This member crosses the stern of a small pool boat, keeps its two sides and propeller drives at their spacing, and carries the aft edge of the foam float. Four pieces lie under it with their tops at z = 0, at y = ±32 and ±48 mm from the centreline, each with an upright 4.9 mm hole; the pins that join them have 4.8 mm shanks and 7.8 mm square heads whose undersides sit at z = 8.0 mm. The float may press on it with 6 N at the middle, students want to pin their own parts to its fore and aft faces on the 8 mm grid, and 10,000 a year will work in chlorinated water.

Two directions of hole are wanted: upright for the joints, fore and aft for the students. I alternate them at 8 mm pitch, 15 in all, so upright holes fall at ±32 and ±48 mm and the beam is 119.8 mm long. It is 7.8 mm square, which leaves 0.2 mm of play under the pin heads.

The worst section is the upright hole at the middle. With 6 N there and supports at ±32 mm the moment is 96 N·mm, and the stress beside the counterbored hole stays under 5 MPa. ABS carries that easily and moulds to the grid's sizes.

The mould opens fore and aft, with 0.6 degrees of draft each way from the middle, and side pins form the seven upright holes. As the holes alternate, there is no place for coring pockets, but only 3.1 mm of solid lies between neighbouring holes on the centreline. All holes have 6.2 x 0.8 mm counterbores at both ends.

The model, in CadQuery:

```python
"""Stern beam, centred on the origin: x runs across the boat, y up, z fore and aft. The brief's z = 0 lies at y = -4.1 here."""

import math
import cadquery as cq

PITCH = 8
PLAY = 0.2  # between neighbours on the grid, and in running fits
BEAM = PITCH - PLAY
HOLE_D = 4.9
CBORE_D, CBORE_DEPTH = 6.2, 0.8
DRAFT = 0.6
SLOPE = math.tan(math.radians(DRAFT))
STERN_HOLES = "oV" * 7 + "o"


def pin_hole(length):
    """What the kit's pin hole takes out of a piece, along z about the origin."""
    step, end = length / 2 - CBORE_DEPTH, length / 2 + CBORE_DEPTH
    return (
        cq.Workplane("XZ")
        .polyline([
            (0, 0),
            (HOLE_D / 2, 0),
            (HOLE_D / 2 + step * SLOPE, step),
            (CBORE_D / 2 - CBORE_DEPTH * SLOPE, step),
            (CBORE_D / 2 + CBORE_DEPTH * SLOPE, end),
            (0, end),
        ])
        .close()
        .revolve(360, (0, 0), (0, 1))
        .mirror("XY", union=True)
    )


def hole_places(holes, kinds):
    return [(k - (len(holes) - 1) / 2) * PITCH for k, kind in enumerate(holes) if kind in kinds]


holes = STERN_HOLES

outline = cq.Sketch().rect(len(holes) * PITCH - PLAY, BEAM).vertices().fillet(BEAM / 2 - 0.2).reset()

part = (
    cq.Workplane("XY")
    .placeSketch(outline)
    .extrude(BEAM / 2, taper=DRAFT)
    .mirror("XY", union=True)
)
for kind, turn in (("o", 0), ("V", 90)):
    hole = pin_hole(BEAM).rotate((0, 0, 0), (1, 0, 0), turn)
    for x in hole_places(holes, kind):
        part = part.cut(hole.translate((x, 0, 0)))

result = part
```
